- Holds a strain wave reducer's input piece, the wave generator, on a motor shaft so that it cannot creep either way. A key carries the torque.
- Datum: the shaft's end, which is flush with the generator's end face.
- Shaft: Ø14, with an M5 thread in its end.
- Generator: three M3 threads on Ø24, and three 4 mm oil holes on Ø40, which must stay open.
- Everything turns at up to 6,000 rpm in gear oil.
- Free room beyond the shaft's end: about 20 mm.
- 150 pieces a year.

One flat disc does both jobs. The centre screw ties it to the shaft, and three screws tie it to the generator. Pulled outward, the generator hangs on the centre screw; pushed toward the motor, it hangs on its own three.

The oil holes begin at Ø36, so the disc stops at Ø34 and leaves them open by 1 mm. Its holes are plain clearance, 5.5 mm for the M5 and 3.4 mm for the M3 screws. The key carries the torque and the shaft does the centring, so nothing here needs a fit.

It is laser-cut from 3 mm mild steel. Tumbling removes burrs that could come loose in the oil, and a black finish protects it until it is fitted. Being round with even holes, it needs no balancing.

CAD program (CadQuery, mm):

```python
"""Elbow generator plate."""

import math
import cadquery as cq

CLEARANCE = {2.5: 2.9, 3: 3.4, 4: 4.5, 5: 5.5, 6: 6.6, 8: 9}


def circle_of(diameter, count, start=0, centre=(0, 0)):
    turns = [math.radians(start + 360 * k / count) for k in range(count)]
    return [(centre[0] + diameter / 2 * math.cos(a), centre[1] + diameter / 2 * math.sin(a)) for a in turns]


MOTOR_400 = dict(frame=60, corners=79, flange=7, pilot=50, pilot_h=3, circle=70, screw=5, screws=4, shaft=14, shaft_l=30, key_l=20, end_screw=5, length=92, tail=22, plug_turn=0)
ELBOW = dict(outside=110, pilot=85, length=34, step=13.5, spline_h=11, flex=61, spline_circle=77, ring_circle=102, screw=4, spline_seal=67, ring_seal=89, sunk=4,
             motor=MOTOR_400, bore=64, throat=MOTOR_400["pilot"], spigot_h=7, hub=31, hub_h=9, plate=34, plate_circle=24, plate_screw=3, flange=108, flats=84, flange_t=11, flange_circle=96, flange_screw=5, wall=12)
GENERATOR_PLATE_T = 3


def plate_holes(joint):
    return circle_of(joint["plate_circle"], 3, 60)


joint = ELBOW

plate = (
    cq.Workplane("XY")
    .circle(joint["plate"] / 2)
    .circle(CLEARANCE[joint["motor"]["end_screw"]] / 2)
    .pushPoints(plate_holes(joint))
    .circle(CLEARANCE[joint["plate_screw"]] / 2)
    .extrude(GENERATOR_PLATE_T)
)

result = plate
```
